Design the upper half of a belt grip on a slide's carriage. It presses the belt's end onto a toothed plate, and is also what the belt is tightened by.

x is from the carriage's middle, z above the body's base.
- Belt back at z 54.6, to be squeezed by 0.1, teeth gripped from x 12.5 to 62.5.
- It is lowered through an opening 19 wide, then slid in under the carriage's neck, whose underside is z 58.4 and whose end is x 27.5.
- M4 countersunk clamp screw at x 32.5.
- M5 button-head hold-down screw at x 50.5, head 9.5 across. The grip slides ±2 past it.
- M4 x 20 tension screw along x at z 64.5, threaded into the neck's end.
- Above lies a channel 17 wide, roof z 69.
- Pull: 450 N when set, 875 N at peak.
- Yearly number: 800.

Between the belt's squeezed back at z 54.5 and the neck at 58.4 there is room for a thin bar only. It is 3.5 mm thick, 16 mm wide and 46 mm long, so it passes the opening and slides in under the neck with 0.3 mm to spare while the belt's back is still at z 54.6, and 0.4 mm once it is screwed down.

A lug 4 mm thick rises from it at x 38 to 42 and takes the tension screw in a 4.5 mm hole. It ends 0.5 mm below the channel's roof. If the screw alone held the peak pull, the lug's root would see 875 N x 6.5 mm / 42.7 mm³ = 133 MPa.

C45 bears that easily and keeps the thin bar stiff. Bar and lug are milled in one piece, then drilled and blackened.

The clamp screw's hole is countersunk. The hold-down screw gets a slot 5.5 mm wide with 4 mm of travel. The lower edges are chamfered 0.5 mm where they press on the belt.

The part in FreeCAD (millimetres):

```python
"""Belt clamp. Along +x from the carriage's middle, at its height in the body: a bar on the belt's back, with a lug for the tension screw."""

import FreeCAD as App
import Part
from FreeCAD import Vector

LEAD_IN = 0.5  # chamfer of the bar's lower edges
CLEAR = {3: 3.4, 4: 4.5, 5: 5.5, 6: 6.6}  # ISO 273 clearance holes
COUNTERSINK = {4: 8.96}  # ISO 10642 head
AXIS_Z = 33
BELT_BACK = 1.5
PULLEY_D = 40.2
BELT_SQUEEZE = 0.1
CLAMP_X, CLAMP_W, CLAMP_T, CLAMP_TOP, LUG_X = (14, 60), 16, 3.5, 68.5, (38, 42)
CLAMP_SCREW = 4
CLAMP_SCREW_X = 32.5
HOLD_SCREW = 5
HOLD_SCREW_X = 50.5
TAKE_UP = 2  # each way at each clamp, from where it stands with the belt at 450 N
TENSION_SCREW = 4
TENSION_Z = 64.5
BELT_LAND = AXIS_Z + PULLEY_D / 2
BELT_TOP = BELT_LAND + BELT_BACK
CLAMP_BOTTOM = BELT_TOP - BELT_SQUEEZE
CLAMP_FACE = CLAMP_BOTTOM + CLAMP_T


def bore(part, at, along, d, depth, mouth=0.0):
    """Cuts a hole into the part: mouth is its lead-in."""
    part = part.cut(Part.makeCylinder(d / 2, depth, at, along))
    if mouth:
        part = part.cut(Part.makeCone(d / 2 + mouth, d / 2, mouth, at, along))
    return part


def countersunk(part, at, along, thread, depth):
    return bore(part, at, along, CLEAR[thread], depth, mouth=(COUNTERSINK[thread] - CLEAR[thread]) / 2)


def hold_slot(part, x, bottom, top):
    """Cuts the slot that lets a belt clamp slide along its hold-down screw."""
    r = CLEAR[HOLD_SCREW] / 2
    x0, x1 = x - TAKE_UP, x + TAKE_UP
    slot = Part.Wire([
        Part.LineSegment(Vector(x0, -r, bottom), Vector(x1, -r, bottom)).toShape(),
        Part.Arc(Vector(x1, -r, bottom), Vector(x1 + r, 0, bottom), Vector(x1, r, bottom)).toShape(),
        Part.LineSegment(Vector(x1, r, bottom), Vector(x0, r, bottom)).toShape(),
        Part.Arc(Vector(x0, r, bottom), Vector(x0 - r, 0, bottom), Vector(x0, -r, bottom)).toShape(),
    ])
    return part.cut(Part.Face(slot).extrude(Vector(0, 0, top - bottom)))


part = Part.makeBox(CLAMP_X[1] - CLAMP_X[0], CLAMP_W, CLAMP_T, Vector(CLAMP_X[0], -CLAMP_W / 2, CLAMP_BOTTOM))
part = part.makeChamfer(LEAD_IN, [e for e in part.Edges if e.CenterOfMass.z < CLAMP_BOTTOM + 0.01])
lug = Part.makeBox(LUG_X[1] - LUG_X[0], CLAMP_W, CLAMP_TOP - CLAMP_FACE, Vector(LUG_X[0], -CLAMP_W / 2, CLAMP_FACE))
part = part.fuse(lug).removeSplitter()
part = bore(part, Vector(LUG_X[0], 0, TENSION_Z), Vector(1, 0, 0), CLEAR[TENSION_SCREW], LUG_X[1] - LUG_X[0])
part = countersunk(part, Vector(CLAMP_SCREW_X, 0, CLAMP_FACE), Vector(0, 0, -1), CLAMP_SCREW, CLAMP_T)
part = hold_slot(part, HOLD_SCREW_X, CLAMP_BOTTOM, CLAMP_FACE)

result = part
Part.show(result)
```
